An airless rubber tyre has open honeycomb cells on both sides, which would fill with mud and water. Each side needs a closing ring; 24,000 are needed a year.

Heights are from the tyre's middle plane:
- The ring lies in a recess of the tyre from radius 66 to 90.1 mm, with its floor at 26 mm.
- The floor is a web of 1.5 mm walls between hexagonal cells about 4 to 5 mm across.
- The tyre's edge stands at 27.5 mm inside the recess and 29.6 mm outside it.
- The mudguard begins at 37.5 mm.
- The tyre is natural rubber and flexes at every turn under 800 N. The ring must follow without carrying the load.
- Outdoors, wet, -20 to 35 °C.

The ring has to flex with the tyre and stay bonded to it, so it is the same natural rubber, pressed against a flat plate. The flat back lies on all the cell walls as well as the recess's edges, which gives the bond its area.

It is 2 mm thick at the inner edge and swells in a shallow arc to 3.6 mm at radius 81 mm. A small step there leads to a flat 4 mm outer band. The thin inner part bends easily, and the outer edge ends 0.4 mm proud of the tyre's shoulder.

Radii of 66.04 and 90.06 mm leave 0.04 mm a side for adhesive. Sixteen vent stubs of 1 mm diameter stay on the face. They reach 32 mm from the middle plane, well short of the mudguard, so nobody has to trim them.

The model, in build123d:

```python
"""Tyre sidewall. The upper one; it keeps dirt and water out of the cells."""

from math import cos, radians, sin
from build123d import *

tyre_w = 60
bead_line_r, side_band_r, shoulder_r = 66, 81, 90.5
side_line_h = 0.4
rebate_z = 26  # the floor on which a sidewall is bonded
vent_d, vent_h = 1, 3
vents = [(75, 11), (68, 30), (75, 43), (78, 52), (75, 94), (73, 99), (68, 116), (78, 140), (75, 222), (75, 233), (68, 260), (75, 280), (73, 284), (68, 301), (75, 326), (73, 348)]  # radius, angle
shell_w = 52
glue_gap = 0.04
rebate_r = shoulder_r - side_line_h
shell_face_z = shell_w / 2
ON_BASE = (Align.CENTER, Align.CENTER, Align.MIN)


def polar(r, angle):
    return r * cos(radians(angle)), r * sin(radians(angle))


half_w, inner_r, outer_r = tyre_w / 2, bead_line_r + glue_gap, rebate_r - glue_gap
band_z, inner_z = half_w - side_line_h, shell_face_z + 2
with BuildPart() as sidewall:
    with BuildSketch(Plane.XZ):
        with BuildLine():
            ThreePointArc((inner_r, inner_z), ((inner_r + side_band_r) / 2, band_z - side_line_h), (side_band_r, band_z))
            Polyline((side_band_r, band_z), (side_band_r + side_line_h, half_w), (outer_r, half_w), (outer_r, rebate_z), (inner_r, rebate_z), (inner_r, inner_z))
        make_face()
    revolve(axis=Axis.Z)
    with Locations(*[(*polar(r, angle), half_w - 2) for r, angle in vents]):
        Cylinder(vent_d / 2, vent_h + 1, align=ON_BASE)

result = sidewall.part
```
